Round the hand pump of a hydraulic busbar cutter sits a soft rubber bladder full of oil. It needs a rigid cover that protects it from knocks in workshop and van, and that presses its two end beads tight. Heights are from the shoulder of the valve block on which the cover stands.
- The shoulder is 88 mm in outside diameter, round an 84.4 mm spigot.
- Lower bead: 86.2 mm outside when free, from 4 to 7 mm high. It must be held to 85 mm.
- Upper bead: 32.2 mm outside when free, from 110.5 to 113.5 mm high. It must be held to 31 mm.
- Between them the bladder is 84.4 mm across up to 90 mm, then tapers to 30.4 mm at 105 mm. It shrinks as oil is pumped, so air must get in round it.
- The pump barrel, 26 mm in diameter, comes out at the top. A swivelling mount turns above, its underside at 118 mm, and must not rub. From 21 mm off the axis its handle sleeve hangs lower, to 114 mm. The tip of the pump link, which turns with it, comes down to 109 mm at 18 mm off the axis and to 107 mm at 24 mm. These must not rub either.
- Make 600 a year.

Air reaches the bladder through a 3 mm vent, 82 mm up the side. The can therefore holds no pressure, and its wall only has to resist knocks and the push of two rubber beads. Aluminium of 1.5 mm does that and adds little weight.

The body is 85 mm inside and the neck 31 mm, so each bead is pressed in by 0.6 mm all round. Outside, the body is 88 mm, flush with the valve block, and its rim stands on the block's shoulder. A cone joins body and neck, following the bladder. The neck, 34 mm outside, stays 4 mm clear of the handle sleeve and just over 1 mm clear of the link.

The can is 117.6 mm high. That leaves 0.4 mm under the mount, which turns freely yet keeps the can from riding up off its beads. The hole in the roof is 26.5 mm, to pass over the 26 mm barrel.

One wall thickness and rounded corners suit spinning over a mandrel, which at 600 a year costs far less than drawing dies. The vent is drilled afterwards and the can powder-coated.

CAD program (OpenSCAD, mm):

```openscad
// Reservoir can, drawn upside down: z = 0 is the underside of the roof, and z runs
// down to the rim at 116.1, which stands on the valve block's shoulder.
// Names ending in _Z are heights above the bench, where that shoulder is at 375.

$fn = 180;

HEAD_Z = 210;
COLLAR_FLOOR_H = 51;
SHIM_T = 1;
CYLINDER_Z = HEAD_Z + COLLAR_FLOOR_H + SHIM_T;
VALVE_BLOCK_D = 88;
CAN_SEAT_H = 113;
CAN_WALL = 1.5;
NECK_D = 34;
NECK_Z = 483;
CAN_SHOULDER_Z = 468;
MOUNT_Z = 493;
CAN_ROOF_Z = MOUNT_Z - 0.4 - CAN_WALL;
CAN_HOLE = 26.5;
CAN_VENT_Z = 457;
VENT_D = 3;

function unit(v) = v / norm(v);

// The points of corner p between a and b, rounded to radius r.
function rounded(a, p, b, r) =
    let (
        u = unit(a - p),
        v = unit(b - p),
        half = acos(u * v) / 2,
        centre = p + unit(u + v) * r / sin(half),
        start = p + u * r / tan(half) - centre,
        from = atan2(start[1], start[0]),
        sweep = (u[1] * v[0] - u[0] * v[1] > 0 ? 1 : -1) * (180 - 2 * half),
        steps = ceil($fn * abs(sweep) / 360)
    )
    [for (i = [0 : steps])
        centre + r * [cos(from + sweep * i / steps), sin(from + sweep * i / steps)]];

// A polygon, rounded at the corners that give a radius.
module outline(corners) {
    n = len(corners);
    xy = [for (c = corners) [c[0], c[1]]];
    polygon([
        for (i = [0 : n - 1])
            each len(corners[i]) == 3
                ? rounded(xy[(i + n - 1) % n], xy[i], xy[(i + 1) % n], corners[i][2])
                : [xy[i]]
    ]);
}

// The can's inside (wall 0) or outside, from its roof down to the rim.
function can_contour(wall) =
    let (
        drift = wall * tan(atan2((VALVE_BLOCK_D - NECK_D) / 2, NECK_Z - CAN_SHOULDER_Z) / 2) - 1,
        neck = NECK_D / 2 - CAN_WALL + wall,
        body = VALVE_BLOCK_D / 2 - CAN_WALL + wall
    )
    [
        [neck, -wall, 1.5 + wall],
        [neck, CAN_ROOF_Z - NECK_Z - drift, 4 - wall],
        [body, CAN_ROOF_Z - CAN_SHOULDER_Z - drift, 3 + wall],
        [body, CAN_ROOF_Z - CYLINDER_Z - CAN_SEAT_H]
    ];

module can() {
    inside = can_contour(0);
    rotate_extrude()
        outline([
            [CAN_HOLE / 2, -CAN_WALL],
            each can_contour(CAN_WALL),
            each [for (i = [len(inside) - 1 : -1 : 0]) inside[i]],
            [CAN_HOLE / 2, 0]
        ]);
}

difference() {
    can();

    // lets air round the bladder
    translate([0, 0, CAN_ROOF_Z - CAN_VENT_Z])
        rotate([-90, 0, 0])
            cylinder(d = VENT_D, h = VALVE_BLOCK_D);
}
```
